The shaft carries a servo motor's rotor and drives a belt pulley; its tail turns the encoder. Datum: mounting face; lengths run backward, and the output end is at −30.

- Pulley: 11 h6; key 4 x 4 x 18 in a P9 keyway, centred at −19; M4 thread in the end.
- Shaft seal for 14 mm, from −3 to 2.
- Fixed bearing 15 mm bore, 4.5 to 15.5, with a 1 mm circlip in front of it.
- Rotor core and two plates, 16 mm bore, 23 to 57, pressed on from behind.
- Sliding bearing 12 mm bore, 71 to 79.
- Encoder hub, 8 H7 bore, 90.5 to 117, clamped at any angle by M2.5 set screws at 114. It must slide off again after clamping.
- 196 N across at −19, 68 N along, 1.91 N m, 3,000 rpm.
- Make 20,000 a year.

Everything is threaded on from one end or the other, so the diameters fall both ways from a 19 mm collar between 15.5 and 23. The collar stops the fixed bearing on one side and the rotor core on the other.

C45 bar is turned from both ends, the seal's track is induction hardened, and track and journals are then ground between centres. The highest bending stress is at the step behind the 11 mm end: 196 x 15.5 / 131 = 23 MPa, which plain C45 carries easily.

Under the shaft seal plain C45 is too soft. The lip rubs at 3.14 x 0.014 x 50 = 2.2 m/s and needs a track of at least 45 HRC; untreated bar has only about 200 HB, so the lip would wear a groove and leak. So the 14 mm track, from −2.3 to 2.1, is induction hardened to at least 45 HRC, still 0.5 mm deep or more after grinding, and then plunge ground, which leaves no spiral marks to pump grease past the lip. The hardness may fade out beyond both ends of the track, where the bending stress is 23 MPa at most.

The core's seat is knurled to 16.04 mm, so one press stroke fixes the core without a key. Behind it a 15 mm neck lets the core pass freely. Narrow reliefs at both bearing shoulders let the rings sit flat.

On the tail a waist 7.5 mm across and 3.1 mm wide takes the set screws. They bite there at any angle, and their burrs stay below the 8 mm seat, so the hub still slides off.

The model, in CadQuery:

```python
"""Rotor shaft."""

from math import radians, tan
import cadquery as cq

SHAFT_OUT = 30
LEAD_IN = 0.5
TAP_DRILL = {2: 1.6, 2.5: 2.05, 3: 2.5, 4: 3.3, 16: 14.5}
FRONT_BEARING, FRONT_BEARING_AT = (15, 35, 11), 4.5  # 6202
REAR_BEARING, REAR_BEARING_AT = (12, 28, 8), 71  # 6001
JOURNAL_OVER = 0.005
SEAL = (14, 26, 5)
KEEPER_AT = FRONT_BEARING_AT + FRONT_BEARING[2]
SHEET_T = 0.5
SHEETS = 60
STACK_AT = 25
STACK_L = SHEETS * SHEET_T
STACK_END = STACK_AT + STACK_L
SHAFT_D, SHAFT_TAP, SHAFT_THREAD, SHAFT_DRILL = 11, 4, 8, 10  # shaft end 11 h6
CENTRE_D, END_CENTRE_D = 2.5, 4.6  # 60 degree centres for grinding
KEY_W, KEY_L, KEY_AT, KEYWAY_DEPTH = 4, 18, -19, 2.5  # DIN 6885 A
KEYWAY_L, KEYWAY_W = KEY_L + 0.1, KEY_W - 0.027  # the middle of P9 (3.958 to 3.988)
SEAL_TRACK_AT, JOURNAL_AT = -3.5, 2.3  # the 14 mm track is induction hardened to at least 45 HRC, then plunge ground
CLIP_GROOVE_W = 1.1
CLIP_GROOVE_D = 14.3
RELIEF_W, RELIEF_DEPTH = 1.1, 0.2
COLLAR_D, CORE_BORE, NECK_D, TAIL_D, TAIL_END = 19, 16, 15, 8, 117
CORE_SEAT_D, TAIL_PLAY = CORE_BORE + 0.04, 0.02  # the core's seat is knurled
WAIST_D, WAIST_W = 7.5, 3.1  # the set screws bite here at any angle, and their burr stays under the hub's seat
BALANCE_T = 2
SET_SCREW_AT = 114


def turned(points):
    """A closed (radius, z) outline, revolved about Z."""
    return cq.Workplane("XZ").polyline(points).close().revolve(360, (0, 0, 0), (0, 1, 0))


def circles(part, *rims):
    """The round edges at these (radius, z)."""
    return part.edges("%CIRCLE").filter(
        lambda e: any(abs(e.radius() - r) < 0.8 and abs(e.Center().z - z) < 0.01 for r, z in rims)
    )


def drilled(d, depth, core, core_depth):
    """A blind hole that runs from z = 0 down: d to depth, then the drill's core and point."""
    return turned([(0, 0), (d / 2, 0), (d / 2, -depth), (core / 2, -depth), (core / 2, -core_depth),
                   (0, -core_depth - core / 2 / tan(radians(59)))])


JOURNAL_D, REAR_JOURNAL_D = FRONT_BEARING[0] + JOURNAL_OVER, REAR_BEARING[0] + JOURNAL_OVER
CORE_SEAT_AT, CORE_SEAT_END = STACK_AT - BALANCE_T, STACK_END + BALANCE_T + 1.5
TAIL_AT = REAR_BEARING_AT + REAR_BEARING[2] + LEAD_IN
SHAFT_FRONT = [(SHAFT_D / 2 - LEAD_IN, -SHAFT_OUT), (SHAFT_D / 2, LEAD_IN - SHAFT_OUT), (SHAFT_D / 2, SEAL_TRACK_AT),
               (SEAL[0] / 2 - 0.5, SEAL_TRACK_AT), (SEAL[0] / 2, SEAL_TRACK_AT + 1.2), (SEAL[0] / 2, JOURNAL_AT - 0.2), (JOURNAL_D / 2, JOURNAL_AT + 0.3),
               (JOURNAL_D / 2, KEEPER_AT), (COLLAR_D / 2 - 0.3, KEEPER_AT), (COLLAR_D / 2, KEEPER_AT + 0.3)]
SHAFT_REAR = [((TAIL_D - TAIL_PLAY) / 2 - LEAD_IN, TAIL_END), ((TAIL_D - TAIL_PLAY) / 2, TAIL_END - LEAD_IN), ((TAIL_D - TAIL_PLAY) / 2, TAIL_AT),
              (REAR_JOURNAL_D / 2 - LEAD_IN, TAIL_AT), (REAR_JOURNAL_D / 2, TAIL_AT - LEAD_IN), (REAR_JOURNAL_D / 2, REAR_BEARING_AT),
              (NECK_D / 2, REAR_BEARING_AT), (NECK_D / 2, CORE_SEAT_END), (CORE_SEAT_D / 2, CORE_SEAT_END - 1.2), (CORE_SEAT_D / 2, CORE_SEAT_AT),
              (COLLAR_D / 2, CORE_SEAT_AT)]
SHAFT_FRONT_GROOVES = [(CLIP_GROOVE_D, FRONT_BEARING_AT - CLIP_GROOVE_W, CLIP_GROOVE_W), (FRONT_BEARING[0] - 2 * RELIEF_DEPTH, KEEPER_AT - RELIEF_W, RELIEF_W)]
SHAFT_REAR_GROOVES = [(REAR_BEARING[0] - 2 * RELIEF_DEPTH, REAR_BEARING_AT, RELIEF_W), (WAIST_D, SET_SCREW_AT - WAIST_W / 2, WAIST_W)]

end_hole = drilled(SHAFT_TAP, SHAFT_THREAD, TAP_DRILL[SHAFT_TAP], SHAFT_DRILL)
shaft = turned([(0, -SHAFT_OUT), *SHAFT_FRONT, *SHAFT_REAR[::-1], (0, TAIL_END)])
shaft = circles(shaft, (SHAFT_D / 2, SEAL_TRACK_AT), (TAIL_D / 2, TAIL_AT)).fillet(0.4)
for root, at, width in SHAFT_FRONT_GROOVES + SHAFT_REAR_GROOVES:
    shaft = shaft.cut(turned([(root / 2, at), (COLLAR_D, at), (COLLAR_D, at + width), (root / 2, at + width)]))
shaft = shaft.cut(end_hole.rotate((0, 0, 0), (1, 0, 0), 180).translate((0, 0, -SHAFT_OUT)))
for d, end, inward in ((END_CENTRE_D, -SHAFT_OUT, 1), (CENTRE_D, TAIL_END, -1)):
    shaft = shaft.cut(turned([(0, end), (d / 2, end), (0, end + inward * d / 2 / tan(radians(30)))]))
keyway = (
    cq.Workplane("XZ", origin=(0, SHAFT_D / 2 - KEYWAY_DEPTH, KEY_AT))
    .slot2D(KEYWAY_L, KEYWAY_W, 90)
    .extrude(-KEY_W)
)

result = shaft.cut(keyway)
```
